The robot's camera head is a box closed by a hood; this is the box. Origin: middle of its underside, x across, front toward −y.

It stands on a steel flange, 100 × 56, with M5 threads at x ±41 and a 34 mm cable hole in the middle. The hood is 1.5 mm sheet, 168 wide, 80 deep and 76 high outside. It forms the top and both sides and has M3 clearance holes on top at (±68, ±29) and in its sides at y ±28, height 11.

Behind the front wall sits a depth camera with lenses at x −53, −37 (8 across) and −24 (4 across), height 38. It comes ready on a bracket 140 wide and 50 high, whose foot lies on the box's floor under the heads of the two M5 post screws, and must go in and out with the box on its post. An M10 presence sensor looks forward at x 35, height 38.

Somebody may lean on the head's top with 100 N sideways. Wiped daily; 60 a year.

The hood gives the top and sides, so the box needs only floor, front and back, with lips for the hood to rest on. It is folded from one 1.5 mm steel blank, tumbled and powder-coated. It is 165 mm wide, the hood's inside width, and 74.5 high, up to the hood's underside.

Lips 18 mm wide run along the top of front and back, and others 18 mm high along both sides. They carry clinch nuts for the hood's M3 screws, since 1.5 mm sheet holds only three turns of thread. Above the side lips the ends are open: the camera on its 50 mm bracket is lifted 18 mm and slides out sideways.

The lens holes are 3 mm larger than the lenses. Leaning on the top along x gives 100 × 76 / 82 = 93 N on a post screw. Forward or back is worse, as both screws stand at y 0, only 28 mm from the flange's edge: 100 × 76 / 28 / 2 = 136 N on each. An M5 screw bears that easily, and the flange backs the floor there. Leads enter through an 18 mm hole.

CAD program (build123d, mm):

```python
"""Head box."""

from build123d import *

RIGHT = (1, 0, 0)
FRONT = (0, -1, 0)
UP = (0, 0, 1)
SIDES = (-1, 1)
CLEAR = {3: 3.4, 4: 4.5, 5: 5.5, 6: 6.6}  # clearance holes, ISO 273 medium
CLINCH = {3: 4.2, 4: 5.4}  # holes for self-clinching nuts, which give all thin sheet its threads


def four(x, y, about=(0, 0)):
    return [(about[0] + sx * x, about[1] + sy * y) for sx in SIDES for sy in SIDES]


def mirrored(*points):
    return [(side * x, y) for side in SIDES for x, y in points]


HEAD_SCREWS = mirrored((41, 0))
HEAD_W = 168
HEAD_D = 80
HEAD_H = 76
HEAD_T = 1.5
HEAD_LIP = 18
LENS_Z, LENSES = 38, [(-53, 11), (-37, 11), (-24, 7)]
FRONT_PRESENCE_X = 35
FRONT_PRESENCE_THREAD = 10
HOOD_TOP_SCREWS, HOOD_SIDE_SCREWS = four(68, 29), mirrored((28, 11))
HEAD_CABLE_Y = 6
HEAD_CABLE_HOLE = 18


def at(point, way=UP):
    """A place whose z axis points the given way."""
    return Location(Plane(origin=point, z_dir=way))


def holes(places, d, depth=None):
    with Locations(*places):
        Hole(d / 2, depth)


def folded_section(plane, middle_line, t, radius=None):
    """The section of folded sheet about its middle line; the inside radius is one thickness unless given."""
    with BuildSketch(plane) as section:
        with BuildLine() as line:
            FilletPolyline(*middle_line, radius=(radius or t) + t / 2)
        trace(line.edges(), line_width=t)
    return section.sketch


mid, inner_w, top = HEAD_T / 2, HEAD_W - 2 * HEAD_T, HEAD_H - HEAD_T
wall = [(HEAD_D / 2 - mid, mid), (HEAD_D / 2 - mid, top - mid), (HEAD_D / 2 - HEAD_LIP, top - mid)]
lip = [(inner_w / 2 - mid, mid), (inner_w / 2 - mid, HEAD_LIP)]
both_ways = lambda points: [(-u, v) for u, v in reversed(points)] + points
relief = 2 * HEAD_T + 1
with BuildPart() as box:
    extrude(folded_section(Plane.YZ, both_ways(wall), HEAD_T), amount=inner_w / 2 - relief, both=True)
    extrude(folded_section(Plane.XZ, both_ways(lip), HEAD_T), amount=HEAD_D / 2 - relief, both=True)
    with Locations(*[(0, end * (HEAD_D / 2 - mid), top / 2) for end in SIDES]):  # front and back reach out to the hood
        Box(inner_w - 0.6, HEAD_T, top - 2 * relief)
    for x, d in [*LENSES, (FRONT_PRESENCE_X, FRONT_PRESENCE_THREAD + 0.3)]:
        holes([at((x, -HEAD_D / 2, LENS_Z), FRONT)], d, 2 * HEAD_T)
    holes([(x, y, 0) for x, y in HEAD_SCREWS], CLEAR[5], 2 * HEAD_T)
    holes([(0, HEAD_CABLE_Y, 0)], HEAD_CABLE_HOLE, 2 * HEAD_T)
    holes([(x, y, top) for x, y in HOOD_TOP_SCREWS], CLINCH[3], 2 * HEAD_T)
    holes([at((0, y, z), RIGHT) for y, z in HOOD_SIDE_SCREWS], CLINCH[3])

result = box.part
```
